Upright rear wall of a floor scrubber's chassis. It ties two plastic water tanks to the tray. Datums: tray top, centre line, and the plane of the tanks' standoffs.

- Tank screws M6 at ±188, 176 high and ±90, 476 high. Moulding shrinkage shifts them up to 4 mm up or down.
- Tray screws M6 at ±100, 21 behind the plane.
- Side cover posts M4, 13 ahead of the plane, 325 and 502 high, standing on faces at ±215.
- On its back, M4 pairs: contactor ±32 about (70, 141), fuse ±36 about (−60, 141), diodes ±36 about (−60, 176), lidar shield ±47 about (0, 297), and upright, standby battery ±46 about (0, 70).
- A 38 mm suction pipe crosses at −150, 501 high. Leads and hoses cross low down and at mid-height, and two 10 mm rinse hoses at ±40, 486 high.
- A shelf with a 2.3 kg vacuum motor joins its front. The rear lidar's shelf, 84 wide with its top 274 high, and the drain elbow's tab, at −205 and 248 high, join its back.
- Load: 100 N fore and aft at the upper tank screws.
- Damp air; 1,500 a year.

One sheet can do all of this if it is folded. I take 4 mm S235, laser cut, bent and powder coated with the shelves welded on. M4 threads get almost six turns in it.

The web stands on the standoff plane, 430 mm wide. Its sides fold 25 mm forward, which stiffens it and gives the cover posts their faces at ±215. A foot 260 mm wide folds back onto the tray for the two M6 screws.

The tank screws pass through upright slots, 6.6 × 14.6 mm, so each can sit 4 mm high or low.

Windows let leads and hoses through. The suction pipe has a notch 52 mm wide, open at the top.

The weakest place is between the two low windows. The folded edges beside them end 14 mm above the tray and reach the foot only through a narrow band, so I count just the 80 mm strip in the middle. There 100 N × 425 mm = 42.5 N m acts on 213 mm³, or 199 MPa, even without help from the lower tank screws. S235 yields at 235 MPa, so the wall holds, but with little to spare.

The part in build123d (millimetres):

```python
"""Rear bulkhead. x: left from the centre line, y: back, with the standoffs' plane at 556, z: up, with the tray's top at 204."""

import math
from build123d import *

SIDES = (1, -1)  # left, right
HOSE_X, INLET_Z = -150, 705
MASK_SCREWS = [(s * 47, 501) for s in SIDES]
TANK_BACK = 534
TRAY_TOP = 204
TRAY_HALF = 225
BULKHEAD = 4
FRONT_WALL_Y = 171
REAR_WALL_Y = 556
REAR_WALL_HALF = 215
REAR_SIDE_SCREWS = [(265, 510, 290, 269.5, TRAY_HALF), (248, 543, 529, 252, REAR_WALL_HALF), (235, 543, 706, 239.4, REAR_WALL_HALF)]
FRONT_FEET, REAR_FEET = [(s * 126, 154) for s in SIDES], [(s * 100, 577) for s in SIDES]
TANK_PLAY = 4  # the tanks' screws stand in slots, so far up or down, for the mouldings' shrinkage
TANK_BACK_SCREWS = [(s * x, z) for s in SIDES for x, z in ((188, 380), (90, 680))]
HINGE_X = 104
HINGE_SCREWS = [(s * HINGE_X + k, -72) for s in SIDES for k in (-14, 14)]
HINGE_BOLT_Z = 826
BATTERY = (130, 256, 431, 425)  # half width, from, to, top
STRAP_Y, BATTERY_STOPS = 344, [(s * 96, y) for s in SIDES for y in (260.2, 426.8)]
DRIVER, DRIVER_AT = (140, 96, 30), [(s * 92, 385) for s in SIDES]
COMPUTER, COMPUTER_AT = (180, 88, 36), (0, 594)
BOARD_AT = [(s * 82, 492) for s in SIDES]
BOARD_HOLES = [(a * 64, b * 39) for a in SIDES for b in SIDES]
CONTACTOR_AT, FUSE_AT, DIODE_AT, RELEASE_AT = (70, 345), (-60, 345), (-60, 380), (0, 274)  # on the back of the rear bulkhead
PUMPS, VALVES, STRAINER_AT = [(95, 462), (95, 522)], [(-34, 495), (26, 495)], (-95, 530)  # scrub, rinse
CUT = Mode.SUBTRACT
X = Vector(1, 0, 0)
Z = Vector(0, 0, 1)
PLAN, SIDE, FRONT = Plane.XY, Plane.YZ, Plane.XZ  # sketches in (x, y), (y, z), (x, z)


def tan(angle):
    return math.tan(math.radians(angle))


def rect(u0, u1, v0, v1, r=0):
    return [(u0, v0, r), (u1, v0, r), (u1, v1, r), (u0, v1, r)]


def inset(points, by):
    """The outline of corners (u, v, radius) moved inward, by one amount or by one for each side."""
    spots = [Vector(p[0], p[1]) for p in points]
    hand = math.copysign(1, sum(a.cross(b).Z for a, b in zip(spots, spots[1:] + spots[:1])))
    by = list(by) if isinstance(by, (list, tuple)) else [by] * len(points)
    moved = []
    for k, p in enumerate(points):
        a, b = (spots[k] - spots[k - 1]).normalized(), (spots[(k + 1) % len(spots)] - spots[k]).normalized()
        turn = a.cross(b).Z * hand
        shift = (b * by[k - 1] - a * by[k]) / turn if abs(turn) > 1e-3 else Z.cross(a) * hand * by[k]
        radius = max(p[2] - math.copysign(1, turn) * (by[k - 1] + by[k]) / 2, 0.4) if len(p) > 2 and p[2] else 0
        moved.append((p[0] + shift.X, p[1] + shift.Y, radius))
    return moved


def path(points, closed=True):
    """Lines through (point, radius) corners, each corner rounded by its radius."""
    corners = []
    for k, (p, r) in enumerate(points):
        if not r or not closed and k in (0, len(points) - 1):
            corners.append((p, None, p))
            continue
        a, b = (points[k - 1][0] - p).normalized(), (points[(k + 1) % len(points)][0] - p).normalized()
        half = math.acos(a.dot(b)) / 2
        corners.append((p + a * r / math.tan(half), p + (a + b).normalized() * (r / math.sin(half) - r), p + b * r / math.tan(half)))
    edges = []
    for k, (start, middle, end) in enumerate(corners):
        if middle is not None:
            edges.append(Edge.make_three_point_arc(start, middle, end))
        following = corners[(k + 1) % len(corners)][0]
        if (closed or k < len(corners) - 1) and (following - end).length > 1e-5:
            edges.append(Edge.make_line(end, following))
    return Wire(edges)


def outline(plane, points, at=0):
    """A closed sketch of corners (u, v) or (u, v, radius), on a plane moved by at."""
    return path([(plane.from_local_coords((p[0], p[1], at)), p[2] if len(p) > 2 else 0) for p in points])


def slab(plane, points, start, end, draft=0):
    """An outline extruded from start to end; with draft it narrows toward end."""
    if draft:
        return stack(plane, [(start, points), (end, inset(points, abs(end - start) * tan(draft)))])
    return Solid.extrude(Face(outline(plane, points, start)), plane.z_dir * (end - start))


def ruled(sections):
    """A straight loft whose flat sides are true planes."""
    flat = lambda f: Face(Wire.make_polygon([e @ 0 for e in f.outer_wire().order_edges()])) if f.geom_type != GeomType.PLANE and f.is_planar else f
    return Solid(Shell([flat(f) for f in Solid.make_loft(sections, True).faces()])).fix()


def stack(plane, levels, straight=True):
    """A loft through (height, outline) levels."""
    return (ruled if straight else Solid.make_loft)([outline(plane, points, at) for at, points in levels])


def rod(at, way, d, length, d_end=None):
    """A cylinder or a cone from a point along a direction."""
    plane = Plane(tuple(at), z_dir=tuple(way))
    return Solid.make_cone(d / 2, d_end / 2, length, plane) if d_end not in (None, d) else Solid.make_cylinder(d / 2, length, plane)


def bent(plane, line, t, start, end, r=None):
    """Sheet t thick, folded along an open line of its middle with inner radius r, from start to end."""
    spots = [Vector(p[0], p[1]) for p in line]
    ways = [(b - a).normalized() for a, b in zip(spots, spots[1:])]
    radii = [p[2] if len(p) > 2 else r or t for p in line]

    def edge(hand):
        corners = []
        for p, a, b, inner in zip(spots, ways[:1] + ways, ways + ways[-1:], radii):
            q, turn = p + Z.cross(a + b) * (hand * t / 2 / (1 + a.dot(b))), a.cross(b).Z
            corners.append((q.X, q.Y, 0 if abs(turn) < 1e-6 else inner + t * (turn * hand < 0)))
        return corners
    return slab(plane, edge(1) + edge(-1)[::-1], start, end)


def seats(plane, spots, at, way=1):
    """Screw seats on a plane: the points under the heads, and the way out."""
    return [(plane.from_local_coords((u, v, at)), plane.z_dir * way) for u, v in spots]


def bores(fixings, d, depth=14):
    return [rod(at + way, -way, d, depth + 1) for at, way in fixings]


def upright_slots(spots, d, play, y):
    """Through a bulkhead at y, for screws that may stand so much higher or lower."""
    return [slab(FRONT, centred((d, d + 2 * play, d / 2), at), 1 - y, -1 - y - BULKHEAD) for at in spots]


def posts(screws, frame_x):
    """The feet of the standoffs that a cover's side screws go into."""
    return [(Vector(s * foot, y, z), X * s) for x, y, z, seat, foot in screws if foot == frame_x for s in SIDES]


def ears(at, reach):
    return [(at[0] + s * reach, at[1]) for s in SIDES]


def tray_seats():
    """Screws into the tray, by what they hold."""
    return {"walls": seats(PLAN, FRONT_FEET + REAR_FEET, TRAY_TOP + BULKHEAD), "strap": seats(PLAN, [p for s in SIDES for p in ears((0, STRAP_Y + s * 35), BATTERY[0] + 15)], TRAY_TOP + 2),
            "pumps": seats(PLAN, [p for group, reach in ((PUMPS, 30), (VALVES, 22), ([STRAINER_AT], 30)) for at in group for p in ears(at, reach)], TRAY_TOP + 3), "stops": seats(PLAN, BATTERY_STOPS, TRAY_TOP)}


def wall_seats():
    """Screws into the front and rear bulkheads, by what they hold."""
    tabs = lambda at, size: [(at[0] + s * (size[0] / 2 - 8), at[1] + k * (size[1] / 2 - 6)) for s in SIDES for k in SIDES]
    return {"boxes": seats(FRONT, [p for at in DRIVER_AT for p in tabs(at, DRIVER)] + tabs(COMPUTER_AT, COMPUTER), 4 - FRONT_WALL_Y),
            "boards": seats(FRONT, [(x + u, z + v) for x, z in BOARD_AT for u, v in BOARD_HOLES], -FRONT_WALL_Y),
            "hinges": seats(FRONT, [(x, HINGE_BOLT_Z) for x, _ in HINGE_SCREWS], -FRONT_WALL_Y),
            "release": seats(FRONT, [(RELEASE_AT[0], RELEASE_AT[1] + s * 46) for s in SIDES], -REAR_WALL_Y - BULKHEAD - 3, -1),
            "power": seats(FRONT, ears(CONTACTOR_AT, 32) + ears(FUSE_AT, 36) + ears(DIODE_AT, 36), -REAR_WALL_Y - BULKHEAD - 3, -1)}


def centred(size, at=(0, 0)):
    """A rounded rectangle of (width, height, radius) about a point."""
    w, h, r = size
    return rect(at[0] - w / 2, at[0] + w / 2, at[1] - h / 2, at[1] + h / 2, r)


def mask_seats(out=0):
    return seats(FRONT, MASK_SCREWS, -REAR_WALL_Y - BULKHEAD - out, -1)


y, x = REAR_WALL_Y + BULKHEAD / 2, REAR_WALL_HALF - BULKHEAD / 2
with BuildPart() as p:
    add(bent(PLAN, [(-x, TANK_BACK + 1), (-x, y), (x, y), (x, TANK_BACK + 1)], BULKHEAD, TRAY_TOP + 14, 716))
    add(bent(SIDE, [(588, TRAY_TOP + BULKHEAD / 2), (y, TRAY_TOP + BULKHEAD / 2), (y, 240)], BULKHEAD, -130, 130))
    windows = [rect(40, 170, 240, 312, 15), rect(-170, -40, 240, 312, 15), rect(-165, -40, 400, 462, 15), rect(30, 165, 400, 462, 15), rect(-100, 30, 534, 620, 15), rect(HOSE_X - 26, HOSE_X + 26, INLET_Z - 26, 730, 20), rect(-60, 60, 672, 730, 10)]
    add([slab(FRONT, w, -550, -565) for w in windows], mode=CUT)
    add(bores(wall_seats()["power"] + wall_seats()["release"] + mask_seats() + posts(REAR_SIDE_SCREWS, REAR_WALL_HALF), 4, 8), mode=CUT)
    add(bores(tray_seats()["walls"][2:], 6.6, 4) + upright_slots(TANK_BACK_SCREWS, 6.6, TANK_PLAY, REAR_WALL_Y), mode=CUT)

result = p.part
```
